- Holds down the disc springs that load a ball valve's stem packing. 3,000 a year.
- Datum: top of the springs, z = 0, on the stem's axis.
- Springs: 25 mm outside, 18.2 mm inside, pushing up with 1,600 N. The 17.9 mm stem passes through.
- Two M8 studs at y = ±26 mm pull it down, with nuts under the body's lugs. The lugs' tops lie at z = -6.5.
- It must follow the packing down by 1.5 mm, but the studs' ends lie only 1.7 mm above the tie bolts.
- Room: a channel 30.4 mm round at the stem, 13.5 mm wide along y and 19 mm round at the studs, with its floor at z = -1.5. Beside the 28 mm neck it reaches down to -6.5.
- Above lies the drive, at z = 7.5, or 10.5 within a 35 mm circle.
- Wet surroundings, line at up to 150 °C; no rust.

In effect this is a short beam, pushed up in the middle and held at both ends. It is investment-cast in 304, which gives hub, arms and bosses in one piece; the stem hole and threads are then machined.

- **Arms.** They are 12.5 mm wide and 7 mm thick, 0.5 mm below the drive. Each stud pulls with 800 N, so where an arm meets the middle the stress is 800 × 12.7 × 6 / (12.5 × 7²) = 100 MPa, about half of yield.
- **Hub.** The 18.5 mm stem hole leaves only 10.9 mm of the plate's width. A 27.4 mm hub therefore deepens the section there to 10 mm, using the drive's recess.
- **Bosses.** They reach 5 mm below the plate and give the studs 11 mm of thread. Their ends stand 1.5 mm above the lugs, so they stop the yoke before the studs touch the tie bolts.

The model, in CadQuery:

```python
"""Gland yoke."""

import cadquery as cq

LUG_Y = 26
LUG_R = 9
YOKE_T = 7
YOKE_W = 12.5
BOSS_D = 12.5
BOSS_H = 5
YOKE_D, HUB_D, HUB_H = 29.4, 27.4, 10  # the hub rises into the drive's recess
STEM_D = 18
LUGS = [(0, -LUG_Y), (0, LUG_Y)]


def bore(places, z, d, depth):
    return cq.Workplane("XY", origin=(0, 0, z)).pushPoints(places).circle(d / 2).extrude(depth)


def yoke_blank():
    blank = (
        cq.Workplane("XY")
        .circle(YOKE_D / 2)
        .extrude(YOKE_T)
        .union(cq.Workplane("XY").rect(YOKE_W, 2 * LUG_Y).extrude(YOKE_T))
        .union(cq.Workplane("XY").pushPoints(LUGS).circle(LUG_R).extrude(YOKE_T))
    )
    # the upright edges where the arms meet the hub and the lugs
    corners = cq.selectors.BoxSelector(
        (-YOKE_W / 2 - 1, -LUG_Y + 5, 1), (YOKE_W / 2 + 1, LUG_Y - 5, YOKE_T - 1)
    )
    return blank.edges(corners).fillet(2)


def yoke_casting():
    return (
        yoke_blank()
        .union(cq.Workplane("XY").pushPoints(LUGS).circle(BOSS_D / 2).extrude(-BOSS_H))
        .faces("|Z")
        .edges()
        .fillet(0.8)
        .union(cq.Workplane("XY").circle(HUB_D / 2).extrude(HUB_H))
        .faces(">Z")
        .edges()
        .fillet(0.8)
    )


result = (
    yoke_casting()
    .cut(bore([(0, 0)], 0, STEM_D + 0.5, HUB_H))
    .cut(bore(LUGS, -BOSS_H, 8, BOSS_H + YOKE_T))
)
```
